The base of our machine frame needs a front and a rear member, one design for both; 24 a year. Measure x from the left end and z from the member's mid-height.

It spans 1560 mm between two corner posts, 45 mm square. Their 8 mm slots take the heads of two M8 button-head screws from each of its ends, at z = ±22.5, where the posts have holes for the key. Cross members 45 wide and 90 high butt on its inner face at x = 160, 355 and 810. Each carries two M8 button-head screws, at z = ±22.5, whose heads hook into an 8 mm slot and are tightened with a key once in place. On its top, at z = 45, stand uprights at x = 277.5 (front only), 927.5 and 1437, each with an M8 thread 25 deep in its foot.

The frame carries a 500 kg machine, so allow 2.5 kN on each member. The posts and the cross member at 810 lead to the feet. Assemblers handle the ends.

Everything that meets this member hooks or bolts to the 8 mm slot system, so I saw it from slotted 6063 profile, two cells high: 45 x 90. The 90 mm stand upright, where the 2.5 kN bends it, and match the cross members.

Each end has two M8 threads, 25 deep, in the profile's cores for the posts. The cross members' screw heads sit in the inner slots, out of reach, so six 7.5 mm holes run right through at x = 160, 355 and 810 to let a key in from outside.

The uprights are bolted from below. A 9 mm hole runs through, opened to 14 mm for the lower 53 mm, so that the head passes and bears on the wall 31 mm under the top. A 50 mm screw then does.

The front-only hole is drilled in both, which keeps one part number. The cut ends get a 0.3 mm chamfer for the hands.

The model, in build123d:

```python
"""Long base rail, modelled on end: z runs along it from its left end, y points up from its mid-height, and x points to the machine's rear."""

import math
from functools import cache
from build123d import *

RIGHT = (1, 0, 0)
BACK = (0, 1, 0)
DOWN = (0, 0, -1)
UP = (0, 0, 1)
CUT = Mode.SUBTRACT


def place(point, out=UP, across=None):
    """A frame with z along out; on an upright face x runs to the right and y up."""
    out = Vector(out).normalized()
    if across is None:
        across = RIGHT if abs(out.Z) > 0.999 else Vector(UP).cross(out)
    return Location(Plane(point, across, out))


def grid(xs, ys, z=0):
    return [(x, y, z) for x in xs for y in ys]


def polar(r, angle, z=0):
    return (r * math.cos(math.radians(angle)), r * math.sin(math.radians(angle)), z)


def level(points, z):
    return [(p[0], p[1], z) for p in points]


def on(frame, points, out=UP, across=None):
    return [frame * place(p, out, across) for p in points]


CLEAR = {3: 3.4, 4: 4.5, 5: 5.5, 6: 6.6, 8: 9}
EDGE_BREAK = 0.3  # of cut edges that a hand meets
WIDTH, DEPTH, HEIGHT = 1650, 900, 1885
CELL, LIP, SLOT, SLOT_DEPTH, SLOT_FLOOR = 45, 4, 8.2, 14, 13.2
HALF = CELL / 2
BENCH_W, DECK_Z, DECK_T = 950, 1091, 8
POST_Z = 75
SILL_Z = 192
ROOF_Z = 1460
RAIL_TOP = DECK_Z - DECK_T
AXIS_X = 552
BEAM_OFFSET = 128
MULLION_X, SIDE_MULLION_Y = 322.5, 517.5
GAS_RAIL_X, PUMP_RAIL_X = 205, 400
MIDDLE_RAIL_X, MIDDLE_FOOT_Y = 855, 100
TOWER_X, RIGHT_X, REAR_Y = BENCH_W + HALF, WIDTH - HALF, DEPTH - HALF
ROWS = (HALF, REAR_Y)
CROSS, RACK_CLEAR = DEPTH - 2 * CELL, WIDTH - BENCH_W - 2 * CELL
END_CAP_T = 3
MIDDLE_BAR_X = 1482
MEMBERS = {  # cells, way, length, start of each copy
    "Long base rail": (2, RIGHT, WIDTH - 2 * CELL, grid([CELL], ROWS, SILL_Z - CELL)),
    "Cross base rail": (2, BACK, CROSS, grid((PUMP_RAIL_X, GAS_RAIL_X, HALF, RIGHT_X), [CELL], SILL_Z - CELL)),
    "Middle base rail": (2, BACK, CROSS, [(MIDDLE_RAIL_X, CELL, SILL_Z - CELL)]),
    "Left post": (1, UP, RAIL_TOP - 2 * CELL - POST_Z, grid([HALF], ROWS, POST_Z)),
    "Right tower post": (1, UP, HEIGHT - POST_Z, [(RIGHT_X, HALF, POST_Z)]),
    "Right rear post": (1, UP, ROOF_Z - POST_Z, [(RIGHT_X, REAR_Y, POST_Z)]),
    "Left tower post": (1, UP, HEIGHT - SILL_Z, [(TOWER_X, HALF, SILL_Z)]),
    "Middle rear post": (1, UP, ROOF_Z - SILL_Z, [(TOWER_X, REAR_Y, SILL_Z)]),
    "Door mullion": (1, UP, RAIL_TOP - CELL - SILL_Z, [(MULLION_X, HALF, SILL_Z)]),
    "Side mullion": (1, UP, ROOF_Z - CELL - RAIL_TOP, [(TOWER_X, SIDE_MULLION_Y, RAIL_TOP)]),
    "Deck beam": (1, BACK, CROSS, grid((TOWER_X, AXIS_X + BEAM_OFFSET, AXIS_X - BEAM_OFFSET), [CELL], RAIL_TOP - HALF)),
    "Roof rail": (1, BACK, CROSS, grid((TOWER_X, RIGHT_X), [CELL], ROOF_Z - HALF)),
    "Rear roof rail": (1, RIGHT, RACK_CLEAR, [(BENCH_W + CELL, REAR_Y, ROOF_Z - HALF)]),
    "Tower rail": (1, RIGHT, RACK_CLEAR, [(BENCH_W + CELL, HALF, HEIGHT - HALF)]),
    "Bench rail": (1, RIGHT, BENCH_W - CELL, grid([CELL], ROWS, RAIL_TOP - HALF)),
    "Left top rail": (2, BACK, DEPTH - 2 * END_CAP_T, [(HALF, END_CAP_T, RAIL_TOP - CELL)]),
}
SHUT_FACES = {"Tower rail": 180}
BAR_ENDS = [((MIDDLE_BAR_X, HALF, SILL_Z), DOWN), ((MIDDLE_BAR_X, HALF, HEIGHT - CELL), UP), ((MIDDLE_BAR_X, REAR_Y, SILL_Z), DOWN), ((MIDDLE_BAR_X, REAR_Y, ROOF_Z - CELL), UP)]
MIDDLE_FEET = grid([MIDDLE_RAIL_X], (MIDDLE_FOOT_Y, DEPTH - MIDDLE_FOOT_Y))
FOOT_HEIGHT = 135
FOOT_PLATES = on(Location(), level(MIDDLE_FEET, SILL_Z - 2 * CELL), DOWN)


def drill_for(screws, d, depth, frame):
    """Holes under screws that are placed in the product, in the piece that stands at frame."""
    with Locations(*[frame.inverse() * screw for screw in screws]):
        Cylinder(d / 2, depth, align=(Align.CENTER, Align.CENTER, Align.MAX), mode=CUT)


def cores(cells):
    return [(0, 0, 0)] if cells == 1 else grid([0], (-HALF, HALF))


def slotted_section(cells=1, shut=None, scale=1):
    """The section of the slotted profile; shut is the angle of a face that has no slot."""
    side = [(HALF, SLOT / 2), (HALF - LIP, SLOT / 2), (HALF - LIP, 10), (14, 10), (HALF - SLOT_DEPTH, SLOT_FLOOR / 2)]
    slot = [(x * scale, y * scale) for x, y in side + [(x, -y) for x, y in reversed(side)]]
    faces = [Pos(core) * Rot(0, 0, angle) for core in cores(cells) for angle in (0, 90, 180, 270) if angle != shut and core[1] * polar(1, angle)[1] > -1]
    with BuildSketch() as section:
        RectangleRounded(CELL * scale, cells * CELL * scale, 3 * scale)
        with Locations(*faces):
            Polygon(*slot, align=None, mode=CUT)
        if shut:
            with Locations(Rot(0, 0, shut)):
                Polygon(*slot[2:-2], align=None, mode=CUT)
        with Locations(*cores(cells)):
            Circle(3.4 if scale == 1 else 2.5, mode=CUT)
        with GridLocations(33 * scale, (cells * CELL - 12) * scale, 2, 2):
            Rectangle(8 * scale, 8 * scale, mode=CUT)
        if cells == 2:
            void = [(SLOT_FLOOR / 2, -SLOT_DEPTH), (12, -8.5), (20, -8.5), (20, 8.5), (12, 8.5), (SLOT_FLOOR / 2, SLOT_DEPTH)]
            Polygon(*void, *[(-x, -y) for x, y in void], align=None, mode=CUT)
    return section.sketch


def member_at(point):
    """The name and frame of the member in which a point lies."""
    for name, (cells, way, length, starts) in MEMBERS.items():
        for frame in on(Location(), starts, way):
            p = (frame.inverse() * Pos(point)).position
            if abs(p.X) < HALF and abs(p.Y) < cells * HALF and 0 < p.Z < length:
                return name, frame


@cache
def butt_joints(upright):
    """(copy, point, way, host) for each core that butts on another member. Rails hang on button heads in the host's slot; uprights are bolted through it."""
    found = []
    for name, (cells, way, length, starts) in MEMBERS.items():
        for k, frame in enumerate(on(Location(), starts, way), 1):
            for end in on(frame, cores(cells), DOWN) + on(frame, level(cores(cells), length)):
                point, out = end.position, Plane(end).z_dir
                if (way == UP) == upright and (host := member_at(point + out * LIP)):
                    found.append((f"{name}-{k}", point, out, host))
    return found


def member_holes(name):
    """(mouth, d, depth, tapped) of each hole in a member, in its own coordinates; a mouth's z points out of the hole."""
    _, way, _, starts = MEMBERS[name]
    own = place(starts[0], way).inverse()
    bolted = [joint[1:] for joint in butt_joints(True)] + [(Vector(p), Vector(out), member_at(Vector(p) + Vector(out) * LIP)) for p, out in BAR_ENDS]
    holes = [(own * place(point, out), 8, 25, True) for copy, point, out, _ in butt_joints(way == UP) if copy == f"{name}-1"]
    for _, point, out, (host, frame) in butt_joints(False):
        if host == name:
            across = Vector(abs(out.X), abs(out.Y))
            holes.append((frame.inverse() * place(point + (out + across) * HALF, across), 7.5, CELL, False))  # for the key
    high = MEMBERS[name][0] * CELL
    for point, out, (host, frame) in bolted:
        if host == name:
            far_side = frame.inverse() * place(point + out * high, out)
            holes += [(far_side, CLEAR[8], high, False), (far_side, 14, high - CELL + 2 * LIP, False)]
    if starts[0][2] == POST_Z:
        holes.append((place((0, 0, 0), DOWN), 12, FOOT_HEIGHT - POST_Z + 10, True))
    if name == "Middle base rail":
        holes += [(own * at, 13, CELL - 2, False) for at in FOOT_PLATES]
    return holes


@cache
def frame_member(name, dressed_ends=()):
    cells, _, length, _ = MEMBERS[name]
    with BuildPart() as piece:
        extrude(slotted_section(cells, SHUT_FACES.get(name)), length)
        for end in dressed_ends:
            chamfer(piece.edges().group_by(Axis((0, 0, 0), end))[-1], EDGE_BREAK)
        for mouth, d, depth, _ in member_holes(name):
            drill_for([mouth], d, depth, Location())
    return piece.part


result = frame_member('Long base rail', dressed_ends=(UP, DOWN))
```
